The battery tray of a cargo drone hangs on two thin sheet walls that are stiff only sideways. A swinging load under it pulls 736 N fore and aft, shared by a member on each side, which is what we need here: 2,000 a year. It is welded to the tray's aluminium floor below and to a level aluminium plate 269 mm above it. The upper joint lies 242 mm further forward than the lower one. A 6.6 mm hole through the plate at the middle of that joint vents a hollow member while it is welded; the frame covers the hole once the tray is hung. Battery guides and the floor's edge leave 16.5 mm of width. Rain and dirt reach it.

A straight strut between the two joints leans 42 degrees from upright and is 362 mm long. Each one carries 368 / sin 42° = 550 N, in tension or in compression as the load swings.

Square tube of 15 x 15 x 2 mm fits the 16.5 mm gap. Its 104 mm² see only 5.3 MPa, and with pinned ends it would buckle only above 15 kN. So the room and a wall that welds well set the size, and strength doesn't. Flat bar of the same area would be easier to bend sideways.

Both ends are sawn to the same 42 degree mitre, so they lie flat on floor and plate and the saw needs one setting. 6063 is sold in this section and welds readily. The strut is coated together with the welded tray.

The part in CadQuery (millimetres):

```python
"""Tray brace. Takes the swinging load's pull fore and aft from the tray to a front corner, so that the walls carry only in their own plane. Z runs up it."""

import math
import cadquery as cq

BEAM_Z = 770
SHEET_T = 2
TRAY_Z = 453
RAIL_H = 40
TRAY_TOP = TRAY_Z + RAIL_H
BRACE_W = 15
BRACE_WALL = 2
BRACE_LEAN = 42
BRACE_PAD_T = 6
PACK_Z = TRAY_TOP + SHEET_T
BRACE_TOP = BEAM_Z - BRACE_PAD_T
BRACE_L = (BRACE_TOP - PACK_Z) / math.cos(math.radians(BRACE_LEAN))

half_w = BRACE_W / 2
level_cut = half_w * math.tan(math.radians(BRACE_LEAN))

bore = (
    cq.Workplane("XY")
    .workplane(offset=-BRACE_W)
    .rect(BRACE_W - 2 * BRACE_WALL, BRACE_W - 2 * BRACE_WALL)
    .extrude(BRACE_L + 2 * BRACE_W)
)
brace = (
    cq.Workplane("XZ")
    .polyline([
        (-half_w, level_cut),
        (half_w, -level_cut),
        (half_w, BRACE_L - level_cut),
        (-half_w, BRACE_L + level_cut),
    ])
    .close()
    .extrude(half_w, both=True)
    .cut(bore)
)

result = brace
```
